- The tube between a robot's forearm drive and the rubber ball at the end of its arm.
- Datum: the drive's output face, z = 0; z runs along the axis to the ball.
- Drive end: a hub 43 mm across, up to z = 9, with six M3 radial threads at z = 4.5, every 60° from 30°.
- Ball end: a stem with a 26 mm spigot from z = 184 to its shoulder at z = 200. A collar with a 32 mm bore goes round the outside from z = 182 to 202. Six M3 screws at z = 192, every 60° from 0°, pass through collar and tube into the stem.
- Load: 20 N at the ball's centre, z = 253, in any direction; 19 N m of twist at most.
- Knocks are common. No cable runs inside.
- 200 a year.

Everything here is round and on one axis, so I turn it from 6061 bar. The outside tapers from 50 mm over the hub to 32 mm under the collar, with large radii where the taper begins and ends.

The load is small: 20 × 0.253 = 5 N m of bending at the hub. The walls, 3 mm at the ball end and 3.5 over the hub, are there for knocks and for the screws.

The bore steps down with the outside: 40 mm narrowing to 32, then 24. Each part can be bored from its own end, and the long 24 mm bore is plain. That costs mass: at z = 100 the outside is still 40 mm, so the wall there is 8 mm. A bore that tapered on from 32 mm at z = 90 to 24 at z = 170 would leave about 4 mm and save some 32 g, but would have to be bored 170 mm deep from the drive end. Seats of 43.04 and 26.04 mm slide over hub and spigot.

Four countersunk M3 screws, at 30°, 150°, 210° and 330°, carry the twist at the hub, 19/(4 × 0.0215) = 221 N each. The hub's other two threads stay empty. The ball end has six plain holes, drilled in a jig.

The part in OpenSCAD (millimetres):

```openscad
// Forearm. Along the wrist drive's axis, so z points to the ball.

$fn = 96;

SLIP = 0.04;  // play on a diameter that slides or is bonded
LEAD = 0.4;  // lead-in of bores and spigots

M3 = 3;
M3_HOLE = 3.4;

HUB = 9;  // height of an output hub
HUB_SCREW_Z = 4.5;  // height of its radial screws
FOUR = [30, 150, 210, 330];  // radial screws lie between the axial ones

WRIST_HUB = 43;  // outside of the output hub
WRIST_LENGTH = 58;
WRIST_FACE = -WRIST_LENGTH - 38;
COLLAR_Z = WRIST_FACE + 288;

end = COLLAR_Z + 8;
foot = -0.5;
hub_r = (WRIST_HUB + SLIP) / 2;
collar_r = (26 + SLIP) / 2;

// The outside tapers from wide_r to slim_r, with a large radius at both ends.
wide_r = 25;
slim_r = 16;
taper_from = 14;
taper_to = end - 30;
bend = 200;
slope = atan((wide_r - slim_r) / (taper_to - taper_from));
tangent = bend * tan(slope / 2);
steps = 8;

function arc(centre, r, from, to) =
    [for (k = [0:steps])
        let (a = from + (to - from) * k / steps)
        centre + r * [cos(a), sin(a)]];

module half_section() {
    polygon(concat(
        [[hub_r, foot + LEAD], [hub_r + LEAD, foot],
         [wide_r - LEAD, foot], [wide_r, foot + LEAD]],
        arc([wide_r - bend, taper_from - tangent], bend, 0, slope),
        arc([slim_r + bend, taper_to + tangent], bend, 180 + slope, 180),
        [[slim_r, end - LEAD], [slim_r - LEAD, end],
         [collar_r + LEAD, end], [collar_r, end - LEAD],
         [collar_r, end - 18], [12, end - 18],
         [12, 100], [16, 90], [20, 16], [20, HUB], [hub_r, HUB]]
    ));
}

// Places round a cylinder, with their z pointing outward.
module spokes(d, angles, z) {
    for (a = angles)
        rotate([0, 0, a])
            translate([d / 2, 0, z])
                rotate([0, 90, 0])
                    children();
}

// Clearance hole of a sunk screw, with its countersink.
module clear(d, hole, grip, past = 1) {
    head = 2.24 * d + 0.04;
    rotate_extrude()
        polygon([
            [0, 0.6], [head / 2 + 0.6, 0.6], [hole / 2, (hole - head) / 2],
            [hole / 2, -grip - past], [0, -grip - past]
        ]);
}

difference() {
    rotate_extrude() half_section();

    // forearm screws
    spokes(2 * wide_r - 0.4, FOUR, HUB_SCREW_Z)
        clear(M3, M3_HOLE, (2 * wide_r - WRIST_HUB) / 2 - 0.2);

    // collar screws
    spokes(39.6, [0:60:300], COLLAR_Z)
        clear(M3, M3_HOLE, 6.8);
}
```
